A hand-turned sleeve locks each arm of the drone, and vibration must not unscrew it. Design the catch that holds it against about 0.3 N m and that a thumb can pull clear.

The sleeve is 58 mm outside and has 18 lengthwise flutes, cut 1.3 mm deep with a 5 mm radius, which run out through its end. Beside it, underneath the arm, is a fixed block 24 mm long and 12 mm wide, with a flat face 29 mm from the sleeve's axis. The face's long edges are rounded by 1.5 mm, which leaves 9 mm of flat. The face has two M3 screws, 6 mm either side of its middle. The gap from block to sleeve is 24 mm, and with the sleeve tight a flute faces the block.

The catch works outdoors, wet and dry, from -20 to +50 °C, every time the aircraft is packed. Yearly need: 600.

One leaf can be both spring and tooth. It is laser-cut from 0.8 mm spring-hard 301 stainless, which needs no coating, and bent.

The root is 12 mm wide, like the block, and takes both screws. From there the leaf narrows to 3 mm, so that bending spreads along it and the tip fits inside a flute. Two flanks, rising and falling at 20 degrees, form a nose whose crest lies 2.7 mm inside the sleeve's end. Unloaded, the crest stands 1.5 mm above the mounting face, about 0.4 mm more than the flute allows, so it always presses. The inside bend radius is 3.2 mm, four thicknesses.

To free the sleeve the nose moves about 2 mm. The leaf then bends away from the block, so its free length runs from the edge of the 5.5 mm screw head, 8.75 mm from the block's middle, to the crest: 30 mm. A parallel strip would see 3 x 193,000 x 0.8 x 2.1 / (2 x 30²) = 540 MPa; the taper lowers that, and this steel yields above 1,000. I estimate 0.4 N m of hold, to be tested.

The part in OpenSCAD (millimetres):

```openscad
// Sleeve catch. A leaf under the block, whose nose presses into a flute of the
// sleeve and holds it with 0.4 N m; it is drawn unloaded, with its crest 0.4
// deeper than the flute allows. The origin is the middle of the block's face;
// x runs towards the sleeve, z up towards its axis

$fn = 96;

CLEAR_3 = 3.4;  // clearance hole, M3
BLOCK_L = 24;
BLOCK_SCREW = 6;
CATCH_T = 0.8;
CATCH_W = 12;
CATCH_TIP_W = 3;
CATCH_KNEE = 34;
CATCH_ANGLE = 20;
CATCH_BEND_R = 3.2;

function polar(r, angle) = r * [cos(angle), sin(angle)];

// the two flanks of the nose, from corner to corner
CATCH_RAMP = 5;
CATCH_LEAD = 5;

module catch_plan(length) {
    root = BLOCK_L / 2 - 1;
    corner_r = 2;
    difference() {
        union() {
            hull() {
                for (side = [-1, 1])
                    translate([-root + corner_r, side * (CATCH_W / 2 - corner_r)])
                        circle(corner_r);
                polygon([
                    [root, -CATCH_W / 2],
                    [CATCH_KNEE - 4, -CATCH_TIP_W / 2],
                    [CATCH_KNEE - 4, CATCH_TIP_W / 2],
                    [root, CATCH_W / 2]
                ]);
            }
            translate([0, -CATCH_TIP_W / 2])
                square([length, CATCH_TIP_W]);
        }
        for (x = [-BLOCK_SCREW, BLOCK_SCREW])
            translate([x, 0])
                circle(d = CLEAR_3);
    }
}

knee = [CATCH_KNEE, -CATCH_T / 2];
crest = knee + polar(CATCH_RAMP, CATCH_ANGLE);
tip = crest + polar(CATCH_LEAD, -CATCH_ANGLE);

// bends of the leaf's middle line
middle_r = CATCH_BEND_R + CATCH_T / 2;
knee_centre = knee + [-middle_r * tan(CATCH_ANGLE / 2), middle_r];
crest_centre = crest - [0, middle_r / cos(CATCH_ANGLE)];
steps = 12;  // facets per bend

// one face of the leaf, d above its middle line, from the block to the tip
function leaf_face(d) = concat(
    [[-BLOCK_L / 2, knee[1] + d]],
    [for (i = [0:steps])
        knee_centre + polar(middle_r - d, -90 + CATCH_ANGLE * i / steps)],
    [for (i = [0:steps])
        crest_centre + polar(middle_r + d, 90 + CATCH_ANGLE * (1 - 2 * i / steps))],
    [tip + polar(d, 90 - CATCH_ANGLE)]
);

module leaf_profile() {
    lower = leaf_face(-CATCH_T / 2);
    upper = leaf_face(CATCH_T / 2);
    polygon(concat(lower, [for (i = [len(upper) - 1:-1:0]) upper[i]]));
}

intersection() {
    rotate([90, 0, 0])
        linear_extrude(2 * CATCH_W, center = true)
            leaf_profile();
    linear_extrude(10, center = true)
        catch_plan(CATCH_KNEE + 15);
}
```
